Between a motor controller's circuit board and its heat sink, this part must carry heat, insulate, and also seal the rim of the lid against rain. The sink's face is 144 × 72 mm; measure from the middle of one short edge. The 116 × 65 mm board starts 2 mm in. Bosses of 6 mm diameter hold it 1.2 mm off the sink: four at 21 and 113 mm, 27.5 mm either side, and two among the transistors at 86.5 mm, 10.7 mm either side. Motor leads pass through an 18.4 mm bore at 130 mm. The lid's rim presses on the sink's other three edges; at the edge measured from, the lid runs on past the sink over the supply leads, and a separate foam seals it. Each year takes 800.

One soft sheet over the whole sink does both jobs: the board presses on its middle and the lid on three of its edges. I die-cut it from silicone filled to 3 W/mK, 144 × 72 mm with 2 mm corner radii.

It is 1.5 mm thick and the bosses stop it at 1.2 mm, so there it is squeezed by a fifth, and it fills small unevenness. The silicone may be no stiffer than 1 MPa. Even so, squeezing it by a fifth under the whole board would take 0.2 × 116 × 65 = 1500 N, more than a 2 mm board can spread between bosses up to 92 mm apart. Between them the board bows up by as much as 0.3 mm, and the thicker sheet resists heat by up to a quarter more. At 1.2 mm it resists heat under the board by 0.0012/(3 × 0.116 × 0.065) = 0.05 K/W, so 100 W spread over the whole board costs about 5 K. But the heat comes from the transistors round the two middle bosses: through a third of the board, 100 W costs about 16 K.

Six 6.4 mm holes clear the bosses by 0.2 mm all round, and an 18.4 mm hole matches the lead bore.

The part in OpenSCAD (millimetres):

```openscad
/* Thermal pad. Covers the whole sink: the board is pressed into its middle, and the lid's rim seals on three of its edges.
The short edge that the brief measures from is at x = -62, and z = 0 lies on the sink. */

$fn = 96;

TUBE_HOLE = 20;
ESC_W = 72;
ESC_X = [-62, 82];
ESC_PHASE_X = 68;
PAD_T = 1.5;
ESC_BOSS = 6;
PHASE_PADS = [for (y = [-21.4, 0, 21.4]) [24.5, y]];
BOARD_SCREWS = [for (i = [0 : len(PHASE_PADS) - 2]) (PHASE_PADS[i] + PHASE_PADS[i + 1]) / 2];
LID_SCREWS = [for (x = [-41, 51], y = [-27.5, 27.5]) [x, y]];
eps = 0.01;

module box_outline(xs, ys, radius) {
    offset(r = radius)
        offset(delta = -radius)
            translate([xs[0], ys[0]])
                square([xs[1] - xs[0], ys[1] - ys[0]]);
}

PAD_HOLES = [
    for (at = concat(LID_SCREWS, BOARD_SCREWS)) [at[0], at[1], ESC_BOSS + 0.4],
    [ESC_PHASE_X, 0, TUBE_HOLE - 1.6]
];

difference() {
    linear_extrude(PAD_T)
        box_outline(ESC_X, [-ESC_W / 2, ESC_W / 2], 2);
    for (spot = PAD_HOLES)
        translate([spot[0], spot[1], -eps])
            cylinder(d = spot[2], h = PAD_T + 2 * eps);
}
```
